This piece ties the head tube to the seat tube along the top of a bicycle frame. Take x along the line between their axes, with the head tube's axis at x = 0 and the seat tube's at 517.9 mm, and z up.

The head tube is 45 mm across. Its axis leans 8.2° from square to x, top end toward the seat tube. The seat tube is 32 mm across and leans 5.7° the same way. Both are 6061 aluminium, and the joints must be permanent.

Hard braking pushes or pulls the piece along x with 3.9 kN. A rider may also rest 1,000 N on its middle. It lives outdoors, with salt in winter. We need 20,000 a year.

The rider's weight at mid-span sets the section. On simple supports, 1,000 × 518 / 4 = 129 N·m. A 32 x 2 mm tube has a modulus of 1,331 mm³, so it sees 97 MPa, and the 3.9 kN adds 21 MPa over its 188 mm². That suits 6061-T6, which also welds to its neighbours.

Welding softens the tube beside its joints, to a yield of about 110 MPa. The welds also hold the ends, so the rider's weight bends them with up to 1,000 × 518 / 8 = 65 N·m, or 49 MPa, and braking makes that 70 MPa. One such load is safe as welded, but these loads repeat for years, so the welded frame must be solution-treated and aged back to T6, as is usual for 6061 frames.

The tube is sawn to length and mitred with hole saws of the neighbours' own diameters, 45 and 32 mm, set at their two leans. The weld then closes on a fitted joint.

At the seat end both tubes are 32 mm across, so a full mitre would run out to thin ears level with the seat tube's axis. The blank stops 7 mm short of that axis, which cuts them off. Paint keeps salt out.

CAD program (CadQuery, mm):

```python
"""Top tube."""

from math import atan2, cos, degrees, radians, sin
import cadquery as cq

HEAD_FOOT = (-428, 0, 403)
HEAD_ANGLE = 72
SEAT_ANGLE = 74.5
HEAD_TUBE = (45, 3.5)
TOP_TUBE = (32, 2)
SEAT_TUBE = (32, 2.6)
TOP_AT_HEAD = 110
TOP_AT_SEAT = 435
EAR = 8  # less the 1 added back below, how far short of the seat tube's axis the mitre's ears are trimmed


def up(angle, distance):
    """The way up a tube that leans back at an angle from the horizontal."""
    return cq.Vector(cos(radians(angle)), 0, sin(radians(angle))) * distance


HEAD = cq.Vector(*HEAD_FOOT) + up(HEAD_ANGLE, TOP_AT_HEAD)
SEAT = up(SEAT_ANGLE, TOP_AT_SEAT)
TOP = SEAT - HEAD
TOP_LENGTH = TOP.Length
TOP_SLOPE = degrees(atan2(-TOP.z, TOP.x))


def cope(x, angle, d, reach=40):
    """A hole saw's pass, which fits a tube's end to a tube of diameter d."""
    return (
        cq.Workplane("XY")
        .cylinder(2 * reach, d / 2)
        .rotate((0, 0, 0), (0, 1, 0), 90 - angle - TOP_SLOPE)
        .translate((x, 0, 0))
    )


TOP_ENDS = (12, TOP_LENGTH - EAR + 1)
d, wall = TOP_TUBE

result = (
    cq.Workplane("YZ", origin=(TOP_ENDS[0], 0, 0))
    .circle(d / 2)
    .circle(d / 2 - wall)
    .extrude(TOP_ENDS[1] - TOP_ENDS[0])
    .cut(cope(0, HEAD_ANGLE, HEAD_TUBE[0], 25))
    .cut(cope(TOP_LENGTH, SEAT_ANGLE, SEAT_TUBE[0], 25))
)
```
